- Brings the belt's drive into the reducer of a robot's shoulder, through the hub that surrounds its input.
- Datum: end face of the reducer's input shaft; z outward.
- Input shaft: Ø30, with a Ø13 recess 2 mm deep and four M3 threads, 7.5 mm deep, on an 18 mm circle.
- Hub: stands still round it. Bore Ø31 up to z = 16, then a well Ø43.5 up to z = 17.5.
- Belt: 5GT profile, 12 mm wide, middle at z = 24.5; peak pull 230 N. It goes on last, from outside.
- Motor pulley: 20 teeth, flanged on its outer side. This one must turn 1.2 times slower.
- A cover lies beyond z = 45.
- Enclosed, up to 4,800 rpm; 400 a year.

The belt runs 24.5 mm outside the shaft's face, with a fixed hub between. So the pulley has a neck, 29 mm across and 17 mm long, that passes the hub's bore with 1 mm all round. Neck and teeth are one piece of 7075, turned and then milled; a joint between them would have to carry the belt's overhung pull.

Slowing 1.2 times from 20 teeth takes 24. The single flange is on the inner side, 41.5 mm across, and turns partly inside the hub's well, 1 mm above its floor. The outer end is open so that the belt slips on. The edges where the grooves meet the tooth crests are rounded to 0.5 mm, since sharp ones would cut the roots of the belt's teeth.

A 12.95 mm pilot centres the pulley in the shaft. Four M3 × 30 screws clamp it, their heads sunk 7 mm into the toothed end, and reach 6 mm into the shaft. The peak torque is 230 × 0.0191 = 4.4 N m, or 122 N a screw at 9 mm radius, which friction carries.

The model, in CadQuery:

```python
"""J2 pulley."""

import math
import cadquery as cq

PILOT_PLAY = 0.05  # off the diameter of a spigot
LEAD = 0.5  # lead-in chamfers
CLEARANCE, COUNTERBORE = 3.4, 6  # M3
SHAFT = 30
IN_BOLTS = (18, 4)  # pitch circle, count
INPUT_RECESS = 2  # the pulley's pilot in an input shaft
SHOULDER_Z = 4.5  # the motor shaft's shoulder, from the motor's flange face; the motor's pulley stops on it
PULLEY_FLANGE, GROOVE_FLARE = 1, 12
CREST_ROUND = 0.5  # where grooves meet the tooth crests; it spares the roots of the belt's teeth

# 5GT belt
PITCH, OFFSET, GROOVE, DEPTH, FACE, RIM = 5, 0.57, 3, 2, 13, 2.2
TEETH = 24

# The fork's motor face, reducer face and the reducer's recess
FORK_MOTOR, FORK_FACE, RECESS = 65.5, 55, 3

reach = FORK_MOTOR + SHOULDER_Z - PULLEY_FLANGE - FORK_FACE + RECESS
grip = 24
start = reach + PULLEY_FLANGE
top = start + FACE
tip = TEETH * PITCH / (2 * math.pi) - OFFSET
pilot = (IN_BOLTS[0] - 5 - PILOT_PLAY) / 2
neck = (SHAFT - 1) / 2
bottom = 0.5 - INPUT_RECESS

# Screwed to a reducer's input shaft, at z = 0; a neck of length reach passes the drive hub.
body = (
    cq.Workplane("XZ")
    .polyline([
        (0, bottom),
        (pilot - 0.3, bottom),
        (pilot, bottom + 0.3),
        (pilot, 0),
        (neck - LEAD, 0),
        (neck, LEAD),
        (neck, reach),
        (tip + RIM, reach),
        (tip + RIM, start),
        (tip, start),
        (tip, top - LEAD),
        (tip - LEAD, top),
        (0, top),
    ])
    .close()
    .revolve(360, (0, 0), (0, 1))
)

# Grooves over the belt's face from start upward
flare = math.radians(GROOVE_FLARE)
root_r = GROOVE / 2
root_x, root_y = -root_r * math.sin(flare), root_r * math.cos(flare)
mouth_x, mouth_y = root_x + 1.5 * math.cos(flare), root_y + 1.5 * math.sin(flare)
groove = (
    cq.Workplane("XY", origin=(0, 0, start))
    .moveTo(mouth_x, -mouth_y)
    .lineTo(root_x, -root_y)
    .threePointArc((-root_r, 0), (root_x, root_y))
    .lineTo(mouth_x, mouth_y)
    .close()
    .extrude(FACE)
    .val()
)
groove_centre = tip - DEPTH + GROOVE / 2
grooves = (
    cq.Workplane("XY")
    .polarArray(groove_centre, 0, 360, TEETH)
    .eachpoint(lambda place: groove.moved(place), True)
)
body = body.cut(grooves)
body = (
    body.edges("|Z")
    .filter(lambda e: abs(math.hypot(e.Center().x, e.Center().y) - tip) < 0.01)
    .fillet(CREST_ROUND)
)

pcd, count = IN_BOLTS
result = (
    body.copyWorkplane(cq.Workplane("XY", origin=(0, 0, top)))
    .polarArray(pcd / 2, 180 / count, 360, count)
    .cboreHole(CLEARANCE, COUNTERBORE, top - grip)
)
```
